This part joins a drone's 35 mm arm tube to a 6 mm hinge pin, lets the arm fold 85° down, and gives it a locked position at each end. Measured from the pin, the tube's axis is 25 mm above, its end 4 mm outboard and its cross holes 20 mm further; the fork's cheeks are 43.4 mm apart with a 1.2 mm friction washer on each side, its wall is 27.5 mm inboard, and two sprung lock collars, 15.8 mm across and 4.6 mm thick on 8 mm stems, sit against the cheeks 8 mm inboard and 27 mm above, and press 5 mm inwards. Rotor thrust of 60 N acts upwards 572 mm out, two 3.5 mm leads and a 2 mm one must pass through to the tube, the plate below is notched 45 mm wide, and 1,200 are made a year.

Thrust gives 60 N x 572 mm = 34 N m about the pin. I let two ears carry it straight into the fork's wall: they touch it up to 36 mm above the pin, with about 950 N between them, so the lock never feels thrust.

The part is 41 mm wide, which the two washers fill out to 43.4. Each ear is 3 mm thick and has two 16 mm seats for a collar, joined by a 9 mm arc slot that the stem follows. A pressed collar clears the ear by 0.8 mm and snaps into either seat. Below, each ear grows into a horn 8 mm thick, which meets the collar at 85° even when it is pressed.

The tube sits 40 mm deep in a slit barrel with two pinch screws, and cross screws secure it. Leads pass between the ears, over a bevelled heel and through a 32 mm bore. Milling from 6061-T6 suits these deep pockets and the close faces at wall and seats.

CAD program (FreeCAD, mm):

```python
"""Arm socket. Each ear has two seats for a collar, spread and folded. Between them the collar rides on the ear's inner face, and so snaps into either."""

import FreeCAD as App
import Part
from FreeCAD import Vector
from math import asin, atan2, cos, degrees, hypot, radians, sin

TUBE_PLAY = 0.1
LEAD_IN = 0.5
SLIT = 1.2
M3 = 3
M3_CLEAR = 3.4
PIVOT_DROP = 25
PIVOT_D = 6
FOLD = 85
FORK_WALL = -27.5
LOCK_AT = (-8, 27)
LOCK_SWING, LOCK_ANGLE = hypot(*LOCK_AT), degrees(atan2(LOCK_AT[1], LOCK_AT[0]))
COLLAR_D = 16
COLLAR_PLAY = 0.2
LOCK_SLOT = 9
FOLDED_ANGLE = LOCK_ANGLE + FOLD - degrees(COLLAR_PLAY / 2 / LOCK_SWING)       # the collars' second seat
SOCKET_W, BARREL_D = 41, 42
SOCKET_BLOCK, SOCKET_END, SOCKET_SEAT, SOCKET_FLOOR = 10, 44, 4, 1
EAR_T, HEEL_R, HEEL_TOP, HEEL_BACK, EAR_ROOT_R = 3, 7, 6.5, -8, 4.5
HORN_R, HORN_ANGLE, HORN_TOP, HORN_GAP = 26.5, 224, -9, 25      # each ear's horn ends the fold on a collar, pressed or not
HEEL_BEVEL, HEEL_BEVEL_L = 3, 25    # the leads bend over it when the arm is folded
EAR_R, EAR_GAP = PIVOT_DROP + SOCKET_W / 2, SOCKET_W - 2 * EAR_T
LUG_W, LUG_BLEND, SOCKET_LUG_END = 16, 5.5, -5
SOCKET_PINCH = [(27, -0.8), (38, -0.8)]
SAW_D = 40                          # the slitting saw leaves its arc at the end of each slit
SOCKET_SAW_AT, SOCKET_BORE = (26, -11.5), 32
TUBE_D = 35
CROSS_AT = 20

X, Y = Vector(1, 0, 0), Vector(0, 1, 0)


def polar(r, angle):
    """The point r out along a ray."""
    a = radians(angle)
    return Vector(r * cos(a), 0, r * sin(a))


def arc(r, start, end):
    """An arc about the pivot."""
    return Part.Arc(polar(r, start), polar(r, (start + end) / 2), polar(r, end)).toShape()


def line(*points):
    return Part.makePolygon(list(points)).Edges


def plate(edges, width):
    """A profile in the XZ plane, thickened evenly to both sides."""
    face = Part.Face(Part.Wire(edges))
    face.translate(Vector(0, -width / 2, 0))
    return face.extrude(Vector(0, width, 0))


def slot(start, end, r, normal):
    """The outline of a slot with round ends about two points."""
    along = (end - start).normalize()
    side = normal.cross(along) * r
    tip = along * r
    return Part.Wire([
        Part.LineSegment(start - side, end - side).toShape(),
        Part.Arc(end - side, end + tip, end + side).toShape(),
        Part.LineSegment(end + side, start + side).toShape(),
        Part.Arc(start + side, start - tip, start - side).toShape(),
    ])


EDGE = 0.3


def seat(d, depth, at, direction):
    """A tube's seat with its lead-in, sunk along the direction."""
    r = (d + TUBE_PLAY) / 2
    mouth = Part.makeCone(r + LEAD_IN, r, LEAD_IN, at, direction)
    return mouth.fuse(Part.makeCylinder(r, depth - LEAD_IN, at + direction * LEAD_IN, direction))


def barrel(start, end, axis_z, lug_low):
    """An arm clamp: a ring with three flats, and the pinch lug under it."""
    length = end - start
    ring = Part.makeCylinder(BARREL_D / 2, length, Vector(start, 0, axis_z), X)
    ring = ring.common(Part.makeBox(length, SOCKET_W, SOCKET_W, Vector(start, -SOCKET_W / 2, axis_z - SOCKET_W / 2)))
    lug = Part.makeBox(length, LUG_W, axis_z - lug_low, Vector(start, -LUG_W / 2, lug_low))
    s = ring.fuse(lug).removeSplitter()
    corners = [e for e in s.Edges if e.BoundBox.XLength > 1
               and abs(abs(e.CenterOfMass.y) - LUG_W / 2) < 0.01 and e.CenterOfMass.z > lug_low + 1]
    return s.makeFillet(LUG_BLEND, corners)


def saw_cut(start, end, d):
    """What a slitting saw sweeps between two places of its arbor."""
    return plate(slot(Vector(start[0], 0, start[1]), Vector(end[0], 0, end[1]), d / 2, Y).Edges, SLIT)


def pinch_holes(places, width):
    """Clear on the -y side of the slit, tapped on the other."""
    holes = []
    for x, z in places:
        holes.append(Part.makeCylinder(M3_CLEAR / 2, width / 2, Vector(x, 0, z), -Y))
        holes.append(Part.makeCylinder(M3 / 2, width / 2, Vector(x, 0, z), Y))
    return holes


ear_end = 90 + degrees(asin(-FORK_WALL / EAR_R))
p = plate([
    arc(EAR_R, 90, ear_end),
    *line(polar(EAR_R, ear_end), Vector(FORK_WALL, 0, 0), polar(HORN_R, 180)),
    arc(HORN_R, 180, HORN_ANGLE),
    *line(polar(HORN_R, HORN_ANGLE), Vector(SOCKET_BLOCK, 0, -HEEL_R), Vector(SOCKET_BLOCK, 0, EAR_R), polar(EAR_R, 90)),
], SOCKET_W)

across = Vector(0, -SOCKET_W / 2, 0)
p = p.cut(Part.makeCylinder(PIVOT_D / 2, SOCKET_W, across, Y))
for angle in (LOCK_ANGLE, FOLDED_ANGLE):
    p = p.cut(Part.makeCylinder(COLLAR_D / 2, SOCKET_W, polar(LOCK_SWING, angle) + across, Y))
# the slot's ends lie within the collar seats
inner, outer = LOCK_SWING - LOCK_SLOT / 2, LOCK_SWING + LOCK_SLOT / 2
p = p.cut(plate([
    arc(outer, LOCK_ANGLE, FOLDED_ANGLE),
    *line(polar(outer, FOLDED_ANGLE), polar(inner, FOLDED_ANGLE)),
    arc(inner, FOLDED_ANGLE, LOCK_ANGLE),
    *line(polar(inner, LOCK_ANGLE), polar(outer, LOCK_ANGLE)),
], SOCKET_W))

for floor, low, width in ((SOCKET_FLOOR, HEEL_TOP, EAR_GAP), (HEEL_BACK, HORN_TOP, EAR_GAP), (HEEL_BACK, -EAR_R, HORN_GAP)):
    gap = Part.makeBox(floor - FORK_WALL, width, 2 * EAR_R, Vector(FORK_WALL, -width / 2, low))
    p = p.cut(gap.makeFillet(EAR_ROOT_R, [e for e in gap.Edges if e.BoundBox.XLength > 1]))

bevel = []
for depth in (0, HEEL_BEVEL + EDGE):
    middle = Vector(HEEL_BACK + depth, 0, HEEL_TOP + LEAD_IN)
    reach = Vector(0, HEEL_BEVEL_L / 2, 0)
    bevel.append(slot(middle - reach, middle + reach, HEEL_BEVEL + LEAD_IN - depth, X))
p = p.cut(Part.makeLoft(bevel, True, True))

p = p.fuse(barrel(SOCKET_BLOCK, SOCKET_END, PIVOT_DROP, -HEEL_R)).removeSplitter()
p = p.cut(plate(line(
    Vector(SOCKET_BLOCK, 0, -HEEL_R), Vector(SOCKET_END, 0, -HEEL_R),
    Vector(SOCKET_END, 0, SOCKET_LUG_END), Vector(SOCKET_BLOCK, 0, -HEEL_R)), 2 * LUG_W))
p = p.cut(seat(TUBE_D, SOCKET_END - SOCKET_SEAT, Vector(SOCKET_END, 0, PIVOT_DROP), -X))
p = p.cut(Part.makeCylinder(SOCKET_BORE / 2, SOCKET_SEAT, Vector(SOCKET_FLOOR, 0, PIVOT_DROP), X))
p = p.cut(saw_cut((SOCKET_END + SAW_D, SOCKET_SAW_AT[1]), SOCKET_SAW_AT, SAW_D))
for hole in pinch_holes(SOCKET_PINCH, LUG_W):
    p = p.cut(hole)
p = p.cut(Part.makeCylinder(M3 / 2, BARREL_D, Vector(SOCKET_SEAT + CROSS_AT, -BARREL_D / 2, PIVOT_DROP), Y))

result = p.removeSplitter()
Part.show(result)
```
